This housing tilts a drone's camera and shields it from rain. Origin at its centre: x is the tilt axis, -y looks ahead, mm.
- Yoke: cheeks at x = ±36, a hood of 62 radius. Nothing may touch them.
- Tilt motor: 40 across, from x = 36 to its turning face at x = 20. Three M2.5 screws on a 12.5 radius; a 6.5 cable hole in the middle.
- Stop: a 2.9 screw's tip enters from the +x cheek, 29 ahead of the axis. Travel is 30° up to 90° down, plus 5° each way.
- Side cover: a disc 88 across and 4 thick on the -x side, with 2.2 tapping screws at (y, z) = (8, ±37) and (39, 0). It carries the camera, 30 x 36 x 42 with its body's middle at (0, 10, 0), which enters with it.
- Lens: 29 across, ending at y = -38. Window: glass, 42 x 2.
- Torque 0.12 N m; 100 a year.

A hollow ball with a motor well, a groove and screw posts inside would need a costly mould with many slides. For 100 a year it is printed in PA12 powder, which needs no supports in the hollow.

The ball has a 60 mm radius and is 69 mm wide, which leaves 2 mm under the hood and 1.5 mm at each cheek. Walls are 2.5 mm. The motor sits in a 43 mm well with a 3 mm floor under its screws, so motor and ball together stay narrow.

The stop screw runs in a curved groove, 3.6 mm wide and 4.5 mm deep. It spans 130°, the travel and its 5° margins, and its ends are the stops.

In front, the window is let in behind a raised bezel, so a ball laid on its face rests on the plastic. A 37 mm aperture clears the lens. The -x side has a recess for the cover and a port through which the camera passes. The port's two front corners are rounded to 12 mm. Square, they would lie 46.1 mm from the axis, past the cover's edge at 44 mm, and each would leave a hole of about 4.7 x 2.5 mm that lets rain in. Rounded, they end 1.9 mm inside the cover's edge, and the lens still passes with 1.4 mm to spare.

The model, in CadQuery:

```python
"""Camera ball."""

import math
import cadquery as cq

CLEAR = {2.5: 2.9, 3: 3.4, 4: 4.5, 5: 5.5, 6: 6.6}  # clearance holes
BALL_R, BALL_HALF, BALL_WALL, BALL_FACE, WINDOW_D, WINDOW_T, APERTURE_D = 60, 34.5, 2.5, -54, 42, 2, 37
BEZEL_D, BEZEL_H = 50, 1
SIDE_D, SIDE_T, SIDE_SCREWS, CAMERA_PORT = 88, 4, [(8, 37), (8, -37), (39, 0)], (-40, 31, 46)
PORT_CORNER = 12  # keeps the port's front corners under the side cover
GM_D, GM_H, GM_BORE, GM_SCREW_R, GM_SCREW_ANGLES = 40, 16, 6.5, 12.5, (60, 180, 300)  # gimbal motors
YOKE_X = 36
CHANNEL = (6.2, 3.5)
GIMBAL_RANGE, OVERTRAVEL = {"yaw": (-160, 160), "roll": (-40, 40), "pitch": (-30, 90)}, 5  # hard stops lie so far outside each range
PITCH_STOP_R, PITCH_GROOVE = 29, (3.6, 4.5)  # a screw's tip runs in a groove in the ball


def polar(r, angle):
    return r * math.cos(math.radians(angle)), r * math.sin(math.radians(angle))


GM_SCREWS = [polar(GM_SCREW_R, angle) for angle in GM_SCREW_ANGLES]
GM_GRIP = 3  # plastic under each screw's head


def sphere_slice(r, x0, x1):
    """The part of a ball about the x axis between two planes."""
    return (
        cq.Workplane("XY")
        .moveTo(x0, 0)
        .lineTo(x0, math.sqrt(r**2 - x0**2))
        .threePointArc((0, r), (x1, math.sqrt(r**2 - x1**2)))
        .lineTo(x1, 0)
        .close()
        .revolve(360, (0, 0, 0), (1, 0, 0))
    )


def across_x(x):
    """A workplane across the x axis, with y to the right and z up."""
    return cq.Workplane("YZ", origin=(x, 0, 0))


def across_y(y):
    """A workplane across the y axis that faces the front."""
    return cq.Workplane("XZ", origin=(0, y, 0))


def arc_slot(r, start, end, width, depth):
    """A slot along an arc, sunk into the ball's motor side."""
    inner, outer, middle = r - width / 2, r + width / 2, (start + end) / 2
    return (
        across_x(BALL_HALF)
        .moveTo(*polar(outer, start))
        .threePointArc(polar(outer, middle), polar(outer, end))
        .tangentArcPoint(polar(inner, end), relative=False)
        .threePointArc(polar(inner, middle), polar(inner, start))
        .tangentArcPoint(polar(outer, start), relative=False)
        .close()
        .extrude(-depth)
    )


BALL_SEAT = SIDE_T - BALL_HALF

rotor = YOKE_X - GM_H
ball = sphere_slice(BALL_R, -BALL_HALF, BALL_HALF).cut(
    sphere_slice(BALL_R - BALL_WALL, BALL_SEAT + 3, BALL_HALF - BALL_WALL)
)

# window and bezel
ball = (
    ball.union(across_y(BALL_FACE).circle((WINDOW_D + 8) / 2).extrude(-(WINDOW_T + 2)))
    .cut(across_y(BALL_FACE).rect(3 * BALL_R, 3 * BALL_R).extrude(BALL_R))
    .union(across_y(BALL_FACE).circle(BEZEL_D / 2).extrude(BEZEL_H))
    .cut(across_y(BALL_FACE - BEZEL_H).circle((WINDOW_D + 0.3) / 2).extrude(-(BEZEL_H + WINDOW_T + 0.5)))
    .cut(across_y(BALL_FACE).circle(APERTURE_D / 2).extrude(-10))
)

# well for the pitch motor
ball = ball.union(
    across_x(BALL_HALF).circle((GM_D + 3 + 2 * BALL_WALL) / 2).extrude(-(BALL_HALF - rotor + GM_GRIP))
).cut(across_x(BALL_HALF).circle((GM_D + 3) / 2).extrude(-(BALL_HALF - rotor)))

# the pitch stop's groove
up, down = GIMBAL_RANGE["pitch"]
start, end = 180 - down - OVERTRAVEL, 180 - up + OVERTRAVEL
wall = 2
ball = ball.union(
    arc_slot(PITCH_STOP_R, start, end, PITCH_GROOVE[0] + 2 * wall, PITCH_GROOVE[1] + wall)
).cut(arc_slot(PITCH_STOP_R, start, end, *PITCH_GROOVE))

# cable hole and screw holes in the piece that bears on the motor's rotor
ball = ball.cut(across_x(rotor).circle(GM_BORE / 2).extrude(-CHANNEL[1])).cut(
    across_x(rotor).pushPoints(GM_SCREWS).circle(CLEAR[2.5] / 2).extrude(-CHANNEL[1])
)

# seat and screw posts for the side cover
ball = ball.union(across_x(BALL_SEAT).pushPoints(SIDE_SCREWS).circle(6.5 / 2).extrude(8)).cut(
    across_x(-BALL_HALF).circle((SIDE_D + 0.4) / 2).extrude(SIDE_T)
)

front, rear, width = CAMERA_PORT
port = (  # only the front corners are round: the camera's body needs the rear ones
    across_x(-BALL_HALF)
    .center((front + rear) / 2, 0)
    .rect(rear - front, width)
    .extrude(SIDE_T + 3)
    .edges("|X and <Y")
    .fillet(PORT_CORNER)
)
ball = ball.cut(port).cut(across_x(BALL_SEAT).pushPoints(SIDE_SCREWS).circle(1.7 / 2).extrude(8))

result = ball
```
